- The earth contact of a 16 A IEC 60320 C20 inlet. A C19 connector plugs on at the front; a 2.5 mm² earth lead is soldered on behind.
- Datum: floor of the inlet's pocket.
- In front: a blade 5 × 2 mm, reaching 17 mm, so that it makes contact 3 mm ahead of the other two.
- Plastic body, PBT-GF30: a seat 7.3 × 2.05 mm, sunk 2 mm into the floor, then a slot 6.05 × 2.05 mm that ends 4.5 mm behind the floor.
- Behind: 25 mm of room to the earthed housing.
- It must stay put when the connector is pushed on, and under its share of a 60 N pull: 20 N.
- Soldering must not soften the plastic.
- Dry air, 0 to 40 °C; 20,000 a year.

A flat outline 2 mm thick can be stamped, with only the tip's bevels ground afterwards, so the blade is brass C260, nickel plated. Even beside the eye in its tail, 6.8 mm² can carry 16 A at 2.4 A/mm².

A shoulder 7.2 mm wide and 2 mm long fills the seat and takes the push of the connector. Behind the slot the edges are staked out by 0.6 mm on each side. Beyond the slot these lugs bear on 2 × 0.575 × 2 = 2.3 mm², so a 20 N pull gives about 9 MPa.

The 6 mm tail runs to 18.5 mm behind the floor. Its 2.6 mm eye lets the lead be hooked in before soldering. The eye's edge lies 9.7 mm from the plastic. Brass carries heat that far within seconds: at a diffusivity of 37.5 mm²/s, a joint held at 250 °C for 5 s brings the slot's end to 20 + 230 × erfc(9.7 / (2 × √(37.5 × 5))) = about 160 °C. PBT-GF30 keeps its shape to about 200 °C, so the lead must be soldered within 5 s.

The tip narrows by 0.8 mm on each edge and is bevelled 0.6 mm deep on both faces at 20 degrees, so that it parts the connector's contact.

The part in CadQuery (millimetres):

```python
"""Inlet earth blade."""

from math import copysign, radians, tan
import cadquery as cq

BLADE_W = 5
PIN_T = 2
BLADE_L, EARTH_LEAD, POINT, BEVEL, BEVEL_ANGLE = 14, 3, 0.8, 0.6, 20
BLADE_SEAT, TAIL_W, SHOULDER_W, BLADE_TAIL, BLADE_EYE = 4.5, 6, 7.2, 11, 2.6
STAKE_W, STAKE_L = 0.6, 1.2
FLOOR = 2
BLADE_EYE_Y = TAIL_W / 2 - BLADE_SEAT - BLADE_TAIL


def both_halves(half):
    return half + [(-x, *rest) for x, *rest in reversed(half)]


def bevels(tip):
    """What comes off both faces of a flat pin whose tip lies at that y, so that it parts a contact's leaves."""
    run = copysign(BEVEL / tan(radians(BEVEL_ANGLE)), tip)
    return (
        cq.Workplane("YZ")
        .polyline([(tip, PIN_T / 2 - BEVEL), (tip, PIN_T / 2), (tip - run, PIN_T / 2)])
        .close()
        .extrude(TAIL_W, both=True)
        .mirror("XY", union=True)
    )


def blade_outline(earth, staked=False):
    """Half a blade from tail to tip; y = 0 is the pocket's floor. The earth blade is longer at both ends."""
    x, length, end = TAIL_W / 2, BLADE_L + earth * EARTH_LEAD, -BLADE_SEAT - BLADE_TAIL - earth * EARTH_LEAD
    lug = [(x, -BLADE_SEAT - 2 * STAKE_L), (x - STAKE_W, -BLADE_SEAT - STAKE_L), (x, -BLADE_SEAT - STAKE_L), (x + STAKE_W, -BLADE_SEAT), (x, -BLADE_SEAT)]
    shoulder = [(x, -FLOOR), (SHOULDER_W / 2, -FLOOR), (SHOULDER_W / 2, 0)]
    blade = [(BLADE_W / 2, 0), (BLADE_W / 2, length - 2 * POINT), (BLADE_W / 2 - POINT, length)]
    return [(x - POINT, end), (x, end + POINT), *(lug if staked else []), *shoulder, *blade]


earth = True
staked = True

blade = (
    cq.Workplane("XY")
    .polyline(both_halves(blade_outline(earth, staked)))
    .close()
    .moveTo(0, BLADE_EYE_Y - earth * EARTH_LEAD)  # the lead is hooked through it, then soldered
    .circle(BLADE_EYE / 2)
    .extrude(PIN_T / 2, both=True)
    .cut(bevels(BLADE_L + earth * EARTH_LEAD))
)

result = blade
```
